Design the right side panel of an engine hood on a low tracked machine that brushes past branches. It closes the side and carries the hinges of two lids on top.

From the outer face, the lower edge and the rear end: the hood is 1,355 mm long and its top surface lies 142 mm up. The hoops inside stand 2 mm in from the outer face and have a 43 mm radius at the shoulder. M6 threads in the frame sit 10 mm up, at 66, 364, 704, 1,024 and 1,314 mm from the rear.

The lids lie level with the top and begin 71 mm in. Five hinges are centred 92, 377, 696, 919 and 1,204 mm from the rear, with their axis 70 mm in. Each has a leaf that covers 47 to 66 mm in, held by three 4 mm rivets at 32 mm spacing, 55 mm in.

Quantity: 300 a year.

I make the side, shoulder and hinge ledge from one sheet, so that branches slide over a smooth shoulder and rain finds no joint in them. It is 2 mm DC01, laser-cut with all its holes, then rolled and painted. At 300 a year a pressing tool 1,355 mm long would not pay.

The side rises 97 mm flat, then turns 90 degrees on a 43 mm inner radius, the same as the hoops, so it lies on them without packing. A level ledge of 24 mm follows. It ends 69 mm in, which leaves a 2 mm gap to the lids, open to rain, and its flat is just wide enough for the hinge leaf to sit clear of the curve.

Fifteen 4.2 mm holes take the hinge rivets, and five 6.6 mm holes near the lower edge take the M6 screws. With those screws out and the lids unlatched, the panel and its lids come off as one unit.

CAD program (build123d, mm):

```python
"""Right hood side: x runs up from the lower edge, z inward from the outer face, and y forward, with the rear end at y = 196."""

from build123d import *

LEFT = (-1, 0, 0)
UP = (0, 0, 1)
CLEAR = {4: 4.5, 5: 5.5, 6: 6.6, 8: 9, 10: 11, 12: 13.5, 14: 15.5}
SHEET = 2
HOOD_X, HOOD_Y, HOOD_TOP, HOOD_HEM, HOOD_R, HOOD_LEDGE = (-218, 338), (196, 1551), 780, 638, 43, 24
HOOD_MID, HOOD_HALF = sum(HOOD_X) / 2, (HOOD_X[1] - HOOD_X[0]) / 2
HOOD_SIDE = [HOOD_TOP - HOOD_HEM - HOOD_R - SHEET, (90, HOOD_R), HOOD_LEDGE]
LID_GAP = 2
LID_HALF = HOOD_HALF - HOOD_R - SHEET - HOOD_LEDGE - LID_GAP
HINGE_YS = {"rear": (288, 573, 892), "front": (1115, 1400)}
HINGE_X = HOOD_MID + LID_HALF + LID_GAP / 2
HINGE_HOLES = [(15, -32), (15, 0), (15, 32)]
RIVET_HOLE = 4.2
HOOD_BOLT_YS, HOOD_BOLT_Z = (262, 560, 900, 1220, 1510), 648


def drill(diameter, points, way, depth):
    add([Solid.make_cylinder(diameter / 2, depth, Plane(at, z_dir=way)) for at in points], mode=Mode.SUBTRACT)


def walk(path, thickness=0):
    """Where each straight or (angle, inner radius) bend of a path starts, and where the path ends: along x, bending toward z."""
    places = [Location()]
    for leg in path:
        if isinstance(leg, tuple):
            angle, radius = leg
            centre = radius + thickness if angle > 0 else -radius
            places.append(places[-1] * Pos(0, 0, centre) * Rot(0, -angle, 0) * Pos(0, 0, -centre))
        else:
            places.append(places[-1] * Pos(leg, 0, 0))
    return places


def path_edges(path, thickness=0, height=0):
    planes = [Plane(place * Pos(0, 0, height)) for place in walk(path, thickness)]
    return [Edge.make_tangent_arc(a.origin, a.x_dir, b.origin) if isinstance(leg, tuple) else Edge.make_line(a.origin, b.origin) for leg, a, b in zip(path, planes, planes[1:])]


def folded(path, thickness, y):
    """A strip between two values of y, folded along a path."""
    under, over = path_edges(path, thickness), path_edges(path, thickness, thickness)
    ends = [Edge.make_line(under[0] @ 0, over[0] @ 0), Edge.make_line(under[-1] @ 1, over[-1] @ 1)]
    return Solid.extrude(Face(Wire(under + over + ends)).translate((0, y[0], 0)), (0, y[1] - y[0], 0))


side = 1
rivets = [(HINGE_X + u, y + v) for ys in HINGE_YS.values() for y in ys for u, v in HINGE_HOLES]

with BuildPart() as panel:
    add(folded(HOOD_SIDE, SHEET, sorted(side * y for y in HOOD_Y)))
    drill(CLEAR[6], [(HOOD_BOLT_Z - HOOD_HEM, side * y, 0) for y in HOOD_BOLT_YS], UP, SHEET)
    drill(RIVET_HOLE, [(HOOD_TOP - HOOD_HEM, side * y, HOOD_HALF - abs(x - HOOD_MID)) for x, y in rivets], LEFT, SHEET)

result = panel.part
```
